Above the slope gauge of a pocket compass, this part clamps the level carrier on its shaft and carries the needle's steel pivot on the same axis. Heights are from the carrier's top: the shaft has an M4 thread starting 0.2 mm below, the carrier's hole is 8.04 mm across, a lift lever comes down to 0.8 mm at radius 5, a lift sleeve with a 2 mm bore slides between 1.7 and 6.7, the needle's magnet turns between 3.4 and 4.9, and the 0.78 x 3 mm pivot must have its point at 9.6. The clamp carries 8.5 N, the pivot must be replaceable, no magnetic material may pass through the magnet, and 4,000 a year are wanted.

Brass settles the magnetic question, and everything here is round, so it is turned from bar. The M4 shank is 7 mm long, with a relief under the flange so that the flange can seat. The flange is 10 mm across and laps the carrier's hole by 1 mm all round. At 0.8 mm thick it just meets the lift lever at radius 5.

The post is 1.96 mm across and leaves the sleeve 0.04 mm of play. It rises to 8.4 mm, well past the magnet. A 0.8 mm hole in its top is 1.8 mm deep, so the pivot stands on its floor at 6.6, with its point at 9.6 and all its steel above the magnet. Two 1.2 mm holes in the flange take a pin spanner, which lets the adapter be unscrewed when the pivot is worn.

The part in CadQuery (millimetres):

```python
"""Adapter. Clamps the carrier on the spindle; its post guides the lift sleeve, and the pivot stands on the floor of the hole in its top."""

import cadquery as cq

FLOOR = 5
SCALE_T = 0.5
CARRIER_H = 2
SCALE_Z = FLOOR + SCALE_T
THREAD_D = 4
SHANK_L = 7
RELIEF_D = 3.1
RELIEF_W = 1.1
FLANGE_D, FLANGE_T, SPANNER_R, SPANNER_D = 10, 0.8, 3.5, 1.2
POST_D, POST_TOP, POST_HOLE = 1.96, 15.9, 0.8  # only this brass post passes through the magnet
PIVOT_Z = 14.1
ADAPTER_Z = SCALE_Z + CARRIER_H


def turned(*profile):
    """A solid of revolution about z from (radius, z) corners."""
    return cq.Workplane("XZ").polyline(profile).close().revolve(360, (0, 0, 0), (0, 1, 0))


r, post, top = THREAD_D / 2, POST_D / 2, POST_TOP - ADAPTER_Z
adapter = (
    turned((0, -SHANK_L), (r - 0.5, -SHANK_L), (r, 0.5 - SHANK_L), (r, -RELIEF_W), (RELIEF_D / 2, -RELIEF_W), (RELIEF_D / 2, 0),
           (FLANGE_D / 2, 0), (FLANGE_D / 2, FLANGE_T), (post, FLANGE_T), (post, top - 0.2), (post - 0.2, top), (0, top))
    .faces(">Z").workplane(origin=(0, 0, 0))
    .hole(POST_HOLE, POST_TOP - PIVOT_Z)
    .faces(">Z").workplane(origin=(0, 0, 0))
    .pushPoints([(SPANNER_R, 0), (-SPANNER_R, 0)])
    .hole(SPANNER_D)  # for a pin spanner
)

result = adapter
```
